An electric pusher motor needs a mount that ties it to four M5 standoffs, which stand on an 86 mm circle at 45° to the vertical. The motor's foot is 50 mm across, with four M4 threads on a 32 mm circle at the same angles, and a 16 mm recess round the shaft's end that must stay open. Thrust is about 100 N and torque peaks at 3.7 N m. Three 4 mm phase leads enter the motor side by side 27 mm above its axis, and a 2 mm sensor lead enters 26 mm below it. Cooling air comes from the standoffs' side and must get through to the motor. A cowl leaves a circle of 120 mm. Each of the 40 aircraft a year has one.

Everything the mount joins lies in two parallel planes, so a flat disc is enough: 3 mm aluminium, 100 mm across, laser-cut and deburred. That leaves metal all round the standoffs and 10 mm to the cowl.

Both hole circles share the 45° lines, so the load runs straight out along four spokes. Between them, four curved slots 13 mm wide at a 31 mm radius let the air through. The upper one passes the phase leads and the lower one the sensor lead.

The spokes are 17 mm wide at their narrowest. With 25 N of thrust on each and a 27 mm lever from motor screw to standoff, the stress is 675/(17 × 3²/6) = 26 MPa, a tenth of yield. Torque adds only about 30 N sideways per spoke. The 18 mm centre hole keeps the shaft's end clear.

The model, in build123d:

```python
"""Motor plate."""

import math
from build123d import *

CLEAR = {2: 2.4, 2.5: 2.9, 3: 3.4, 4: 4.5, 5: 5.5, 6: 6.6, 8: 9}
MOTOR_PLATE_D = 100
MOTOR_PLATE = 3
PLATE_PCD = 86
MOTOR_PCD = 32
CUT = Mode.SUBTRACT


def sin(degrees):
    return math.sin(math.radians(degrees))


def cos(degrees):
    return math.cos(math.radians(degrees))


def ring_of(d, count=4, start=45):
    return [(d / 2 * cos(start + 360 * k / count), d / 2 * sin(start + 360 * k / count)) for k in range(count)]


def round_cutout(x, y, d):
    with Locations((x, y)):
        Circle(d / 2, mode=CUT)


PLATE_HOLES = ring_of(PLATE_PCD)

with BuildPart() as part:
    with BuildSketch():
        Circle(MOTOR_PLATE_D / 2)
        Circle(9, mode=CUT)
        for points, size in ((PLATE_HOLES, 5), (ring_of(MOTOR_PCD), 4)):
            for x, y in points:
                round_cutout(x, y, CLEAR[size])
        for angle in range(0, 360, 90):  # for air and the motor's leads
            SlotArc(Edge.make_circle(31, start_angle=angle - 16, end_angle=angle + 16), 13, mode=CUT)
    extrude(amount=-MOTOR_PLATE)

result = part.part
```
